Design the rotating disc of a servo motor's holding brake. With the power off, springs press a steel armature against its rear face, and its front face against a fixed steel plate.

- Hold 8 Nm at standstill with 510 N of spring force. Reckon with a dry friction of 0.28.
- Axial datum: the fixed plate's rear face. The clamped armature stands 3.0 mm behind it, and draws back 0.2 mm for release.
- Fixed plate: 2.8 mm thick, bore 44 mm. A further 7 mm in front of the bore is free.
- Shaft hub: eight splines 4.88 mm wide, 34.9 mm over the tips, whose corners are rounded 0.8 mm, and 29.9 mm at the root, from 7.5 mm in front of the datum to 2.5 mm behind it. The disc slides on it, and is fitted blind with the hub entering from the front.
- Three spacers leave a circle of 71.5 mm free.
- Released, it turns at up to 6,000 rpm, at up to 120 °C.
- 20,000 a year.

The torque has to come from radius, since the spring force is given. Both faces touch only on a ring from 60 to 70 mm diameter: 510 × 2 × 0.0325 × 0.28 = 9.3 Nm. Faces reaching in to 44 mm would act at about 29 mm radius and hold only 8.3 Nm. The web is therefore set back 0.4 mm on each side.

The disc is hot-pressed from phenolic friction compound, so body and lining are one piece. It is then faced to 3 mm, because its thickness sets the release gap, and the spline is broached.

The web is only 2.2 mm thick. A 42 mm boss lengthens the spline forward through the fixed plate, with 1 mm of air round it. The flanks then see 9.3 / (0.0158 × 8 × 1.6 × 5.1) = 9 MPa; in the web alone it would be over 20.

The grooves are 5 mm wide, which leaves 0.12 mm to slide and 0.4° of play. A cone 1.5 mm deep at the front leads the hub in.

CAD program (CadQuery, mm):

```python
"""Friction disc."""

import cadquery as cq

DISC_T, DISC_D, DISC_FACE, DISC_BOSS, DISC_BOSS_H, DISC_LEAD = 3, 70, 60, 42, 3.5, 1.5
SPLINES = 8
SPLINE_ROOT = 30
SPLINE_TIP = 35
SPLINE_W = 5


def turned(section):
    """A solid of revolution about Z from (diameter, z) points."""
    return (
        cq.Workplane("XZ")
        .polyline([(d / 2, z) for d, z in section])
        .close()
        .revolve(360, (0, 0, 0), (0, 1, 0))
    )


def spline(z, height):
    teeth = (
        cq.Workplane("XY", origin=(0, 0, z))
        .polarArray(SPLINE_TIP / 2 - 2, 0, 360, SPLINES)
        .rect(4, SPLINE_W)
        .extrude(height)
        .edges("|Z")
        .fillet(0.8)
    )
    core = cq.Workplane("XY", origin=(0, 0, z)).circle(SPLINE_ROOT / 2).extrude(height)
    return core.union(teeth)


web = DISC_T - 0.4
disc = turned([
    (0, -DISC_BOSS_H), (DISC_BOSS - 0.4, -DISC_BOSS_H), (DISC_BOSS, 0.4), (DISC_FACE - 1, 0.4), (DISC_FACE, 0), (DISC_D - 0.2, 0),
    (DISC_D, DISC_T / 2), (DISC_D - 0.2, DISC_T), (DISC_FACE, DISC_T), (DISC_FACE - 1, web), (0, web),
])
# round the corner between boss and web
disc = (
    disc.edges("%CIRCLE")
    .filter(lambda e: abs(e.radius() - DISC_BOSS / 2) < 1e-4)
    .fillet(0.8)
)
disc = disc.cut(spline(-DISC_BOSS_H, web + DISC_BOSS_H))

# lead-in for the hub
lead_in = turned([
    (0, -DISC_BOSS_H), (SPLINE_TIP + 2, -DISC_BOSS_H),
    (SPLINE_ROOT - 2, DISC_LEAD - DISC_BOSS_H), (0, DISC_LEAD - DISC_BOSS_H),
])

result = disc.cut(lead_in)
```
